Where the drive shaft of a pool robot leaves its watertight box, one piece must hold the outer bearing and the shaft seals true to each other. Water presses from outside with 0.069 MPa and is chlorinated.

Distances in mm from the gearhead's face, outward:

- Gearhead pilot: 27.97 across, up to 6.5. A bracket covers the face up to 3.
- Shaft: 11.97 across.
- Bearing 6001: 28 × 8, from 7 to 15.
- Two lip seals: 12 × 22 × 5, outboard of the bearing.
- Box wall: 34 bore up to 21, then a 39.3 recess. It needs a static seal (O-ring 30 × 2).
- Keeper screw: its head bears at 23.5, with its axis 22.5 off the shaft's.
- Chassis fork: grips a diameter of 30 between 24 and 26.8.
- Pinion: turns from 27 on.

The pinion's teeth push sideways with 133 N, at stall 266 N, 45 beyond the bearing's middle. Make 3,000 a year.

Bearing, seals and pilot must share one axis, which is a job for turning. Stainless 316 withstands the pool water and gives the seals a hard, round seat.

From the inner end, a 28 mm bore slides onto the gearhead's pilot and then holds the bearing. A 1 mm web with a 19 mm hole ends it. Beyond the web, a 22 mm bore 10.7 mm deep takes both lip seals. The bearing's end is turned first and the seals' end in a collet on the finished outside.

The body is 33.9 mm across, a close fit in the wall, and leaves nearly 3 mm of steel round the bearing. Its O-ring groove is 30.7 mm at the bottom, so the 2 mm ring is squeezed to 1.65. The groove lies over the seals, where the wall is thicker.

A 39 mm flange stops the piece in the recess. At full depth the water presses it there with about 55 N. The 30 mm nose reaches into the fork and ends 0.3 mm before the pinion.

CAD program (build123d, mm):

```python
"""Seal housing. Sits on the gearhead's pilot and carries the shaft's outer bearing and both seals, so that they run true to each other. Its nose lies in the chassis's fork. z runs outward from the robot's middle; the gearhead's face lies at z = 139."""

import math
from build123d import *

GEARHEAD_PILOT = 28
BEARING_X = 146
BEARING_W = 8
SEAL_X = 155
DRIVE_SEAL_D = 22
HOUSING_FROM, HOUSING_SEAT, HOUSING_FACE, HOUSING_TO = 142.3, 160, 162.5, 165.7
HOUSING_D = 33.9
HOUSING_FLANGE = 39
HOUSING_NOSE = 30
HOUSING_WEB = 19
GROOVE_X = 156.6
GROOVE_D = 30.7
GROOVE_W = 2.7
CUT = Mode.SUBTRACT


def slope(degrees):
    return math.tan(math.radians(degrees))


def rect(width, height, radius=0, at=(0, 0)):
    return [(at[0] + i * width / 2, at[1] + j * height / 2, radius) for i, j in ((-1, -1), (1, -1), (1, 1), (-1, 1))]


def span(u0, u1, v0, v1, radius=0):
    return rect(abs(u1 - u0), abs(v1 - v0), radius, ((u0 + u1) / 2, (v0 + v1) / 2))


def moved_in(points, inset):
    """Each corner of a closed polygon after its sides have moved in, with its two directions and its turn (positive if convex)."""
    hand = math.copysign(1, sum(a.cross(b).Z for a, b in zip(points, points[1:] + points[:1])))
    for before, point, after in zip(points[-1:] + points[:-1], points, points[1:] + points[:1]):
        a, b = (point - before).normalized(), (after - point).normalized()
        yield point + Vector(-a.Y - b.Y, a.X + b.X) * (hand * inset / (1 + a.dot(b))), a, b, hand * math.atan2(a.cross(b).Z, a.dot(b))


def outline(corners, inset=0.0):
    """A closed wire through corners (u, v) or (u, v, radius), moved in by inset."""
    rounds = []
    for corner, (point, a, b, turn) in zip(corners, moved_in([Vector(c[0], c[1]) for c in corners], inset)):
        radius = max(corner[2] - inset * math.copysign(1, turn), 0.3) if corner[2:] and corner[2] else 0
        reach = radius * math.tan(abs(turn) / 2)
        rounds.append((point - a * reach, a, point + b * reach))
    edges = []
    for (start, way, end), (following, _, _) in zip(rounds, rounds[1:] + rounds[:1]):
        if (end - start).length > 1e-6:
            edges.append(Edge.make_tangent_arc(start, way, end))
        if (following - end).length > 1e-6:
            edges.append(Edge.make_line(end, following))
    return Wire(edges)


def turned(profile, at=(0, 0), on=Plane.XY):
    """A profile of corners (r, z) revolved about the normal of a plane."""
    return (on.location * Pos(*at)) * Solid.revolve(Face(Plane.XZ * outline(profile)), 360, Axis.Z)


def post(d, z0, z1, at=(0, 0), draft=0.0, on=Plane.XY):
    """A round boss or hole: d across at z0, narrowing by draft toward z1."""
    return turned([(0, z0), (d / 2, z0), (d / 2 - abs(z1 - z0) * slope(draft), z1), (0, z1)], at, on)


def seat(d, floor, mouth, at=(0, 0), lead=0.6, on=Plane.XY):
    """A bore with a lead-in at its mouth."""
    way = math.copysign(1, mouth - floor)
    return turned([(0, floor), (d / 2, floor), (d / 2, mouth - way * lead), (d / 2 + lead * slope(30), mouth), (0, mouth)], at, on)


r, web = HOUSING_D / 2, BEARING_X + BEARING_W
with BuildPart() as housing:
    add(turned([(0, HOUSING_FROM), (r - 0.5, HOUSING_FROM), (r, HOUSING_FROM + 0.5), (r, HOUSING_SEAT), (HOUSING_FLANGE / 2, HOUSING_SEAT), (HOUSING_FLANGE / 2, HOUSING_FACE),
                (HOUSING_NOSE / 2, HOUSING_FACE), (HOUSING_NOSE / 2, HOUSING_TO - 0.3), (HOUSING_NOSE / 2 - 0.3, HOUSING_TO), (0, HOUSING_TO)]))
    add(turned(span(GROOVE_D / 2, r + 1, GROOVE_X - GROOVE_W / 2, GROOVE_X + GROOVE_W / 2)), mode=CUT)
    add([seat(GEARHEAD_PILOT, web, HOUSING_FROM), post(HOUSING_WEB, web, SEAL_X), seat(DRIVE_SEAL_D, SEAL_X, HOUSING_TO)], mode=CUT)

result = housing.part
```
